This piece protects the rear end of a carbon leaf spring where it pushes into a pocket of an elastic sole. Datum: the rear end of the leaf's top face, x rearward along the leaf.
- Leaf end: 41.9 mm wide, 3.3 mm thick, corners of 8 mm radius. Its underside rests on a seat of the sole, and must go on doing so.
- Pocket end wall: 44.7 mm wide, corners of 9.3 mm radius, leaning 13.5° off square to the leaf, lower edge rearmost. Slack, it stands at x = 0.3 mm, 2.5 mm above the leaf. The cap must push it back a further 2.4 mm. The pocket's sides close in by 1° each toward its floor.
- A tongue of the sole, 20 mm wide, reaches 4 mm forward over the cap. Its underside is 2.5 mm above the leaf's end and rises 5° forward.
- The wall pulls with 1,600 N in a step.
- Wet and gritty. 2,000 a year.

A bare laminate edge would cut into the sole, so the cap spreads the pull over its whole nose: 44.5 × 5.3 mm, or 1,600 / 236 = 7 MPa. The nose is 2.7 mm long at the top, the wall's 0.3 mm plus the 2.4 mm of stretch. It leans with the wall, so they meet face to face.

I mould it in PA6 and bond it on. It reaches 12 mm along the leaf, for bond area, and has 0.4 mm of room across the leaf for adhesive. The side walls are about 1.1 mm thick, which leaves 0.1 mm to spare on each side at the top. Lower down the cap widens by its draft while the pocket narrows, so its lower edge is about 0.05 mm too wide on each side. There it fits snugly, without play: the elastic sole has to stretch by 2 × 0.05 / 44.7 = 0.2% across the pocket, which it does easily.

The lip stops 0.5 mm above the leaf's underside. The leaf itself therefore stands on the seat, and the user's weight never passes through the thin lip. The top follows the tongue's slope. The cap is open below and at the front, so it leaves a plain two-part mould.

The model, in build123d:

```python
"""Heel cap. The origin lies in its top face, 2.5 mm above the rear end of the leaf's top face; x points rearward along the cap's top, 5° down from the leaf, and z up."""

import math
from build123d import *

UNIT_AT, LEAN = (66.5, 77), 5  # place in the foot of the unit that the leaves are bolted to, and the degrees it leans back while the bare foot lies flat
FLAT_X = 20.5  # from that unit's axis to the flat that the leaves are bolted to
LEAF_TOP = 77.8
LEAF_GAP = 0.5
FOREFOOT_T = 7.2
ATTACHMENT_T = 6
UPRIGHT_L = 53.3
MIDFOOT_L = 70.5
ANKLE_RUN = [(UPRIGHT_L, 0), (55, -23), (28.3, 86), (100, 9.5)]  # middle of the gap between the two upright leaves
ANKLE_AT = 59  # degrees into the tightest bend
HEEL_RUN = [(22, 0), (115, 5), (115, 9), (115, 14.5), (20, 0), (60, -8), (13, 0)]
HEEL_THICKNESS = [6, 6, 5.9, 5.3, 4.4, 3.7, 3.3, 3.3]
HEEL_W = 43
HEEL_R = 8
HEEL_DRAFT = 1
SCREW_FROM_END = 14
CAP_WALL = 1.3
CAP_CLEAR = 0.5
CAP_DRAFT = 1
GLUE_GAP = 0.4  # across a leaf's end, inside its cap
HEEL_CAP_L, HEEL_CAP_NOSE, HEEL_CAP_T, HEEL_CAP_SLOPE = 12, 2.7, 2.5, 5
BASE_PULL = 5.5
HANGING = (Align.CENTER, Align.CENTER, Align.MAX)


def advance(at, size, turn):
    """The station at the end of one straight or bend."""
    if not turn:
        return at * Pos(size, 0)
    radius = math.copysign(size, turn)
    return at * Pos(0, radius) * Rot(0, 0, turn) * Pos(0, -radius)


def stations(start, run):
    """A station at each end of each straight and bend: x along the run, y to its left."""
    found = [start]
    for size, turn in run:
        found.append(advance(found[-1], size, turn))
    return found


def upright(station):
    """A station of the side outline as a place in space, with y across the foot."""
    return Location((station.position.X, 0, station.position.Y), (0, -station.orientation.Z, 0))


def rounded(corners):
    """A face inside corners (x, y, radius)."""
    with BuildSketch() as face:
        Polygon(*[c[:2] for c in corners], align=None)
        for x, y, radius in corners:
            if radius:
                fillet(face.vertices().sort_by_distance((x, y))[0], radius)
    return face.sketch.face()


CLAMP_TOP = Pos(-FLAT_X - FOREFOOT_T - LEAF_GAP / 2, LEAF_TOP) * Rot(0, 0, -90)
ANKLE = advance(stations(CLAMP_TOP, ANKLE_RUN)[2], ANKLE_RUN[2][0], ANKLE_AT)
SEAM_TOP = ANKLE.inverse() * CLAMP_TOP
ATTACHMENT_RUN = [*ANKLE_RUN, (MIDFOOT_L, 0)]
ATTACHMENT_UNDER = -LEAF_GAP / 2 - ATTACHMENT_T
ATTACHMENT_END = stations(SEAM_TOP, ATTACHMENT_RUN)[-1]
MIDFOOT = ATTACHMENT_END * Pos(-SCREW_FROM_END, ATTACHMENT_UNDER)
HEEL_START = Pos(SCREW_FROM_END, 0) * Rot(0, 0, 180)
HEEL_END = stations(HEEL_START, HEEL_RUN)[-1]
HEEL_END_W = HEEL_W + 2 * HEEL_END.position.Y * math.tan(math.radians(HEEL_DRAFT))
HEEL_CAP = upright(HEEL_END * Rot(0, 0, 180) * Pos(0, HEEL_CAP_T) * Rot(0, 0, HEEL_CAP_SLOPE)) * Rot(0, 0, 180)
UNIT = upright(Pos(*UNIT_AT) * Rot(0, 0, LEAN))
LEAVES = UNIT * upright(ANKLE)
HEEL = LEAVES * upright(MIDFOOT)


def end_plan(length, width, radius):
    """A leaf's rounded end at x = 0, reaching back along -x."""
    return rounded([(-length, -width / 2, 0), (0, -width / 2, radius), (0, width / 2, radius), (-length, width / 2, 0)])


def heel_cap_room():
    """The leaf's end and all below the cap's lip, in the cap's frame."""
    with BuildPart() as room:
        extrude(Rot(0, 0, 180) * end_plan(2 * HEEL_W, HEEL_END_W + GLUE_GAP, HEEL_R), HEEL_THICKNESS[-1])
        with Locations((0, 0, CAP_CLEAR)):
            Box(200, 200, 50, align=HANGING)
    return HEEL_CAP.inverse() * heel_floor() * room.part


def heel_floor():
    """The underside of the heel leaf's end, in that leaf's frame."""
    return upright(HEEL_END * Pos(0, HEEL_THICKNESS[-1]) * Rot(0, 0, 180))


lean = math.tan(math.radians(BASE_PULL) - math.asin((HEEL * HEEL_CAP).x_axis.direction.Z))
draft = math.tan(math.radians(CAP_DRAFT))
with BuildPart() as cap:
    loft([Pos(HEEL_CAP_NOSE + depth * lean, 0, -depth) * end_plan(HEEL_CAP_L + HEEL_CAP_NOSE + depth * lean, HEEL_END_W + 2 * (CAP_WALL + depth * draft), HEEL_R + CAP_WALL)
          for depth in (0, 8)])
    add(heel_cap_room(), mode=Mode.SUBTRACT)

result = cap.part
```
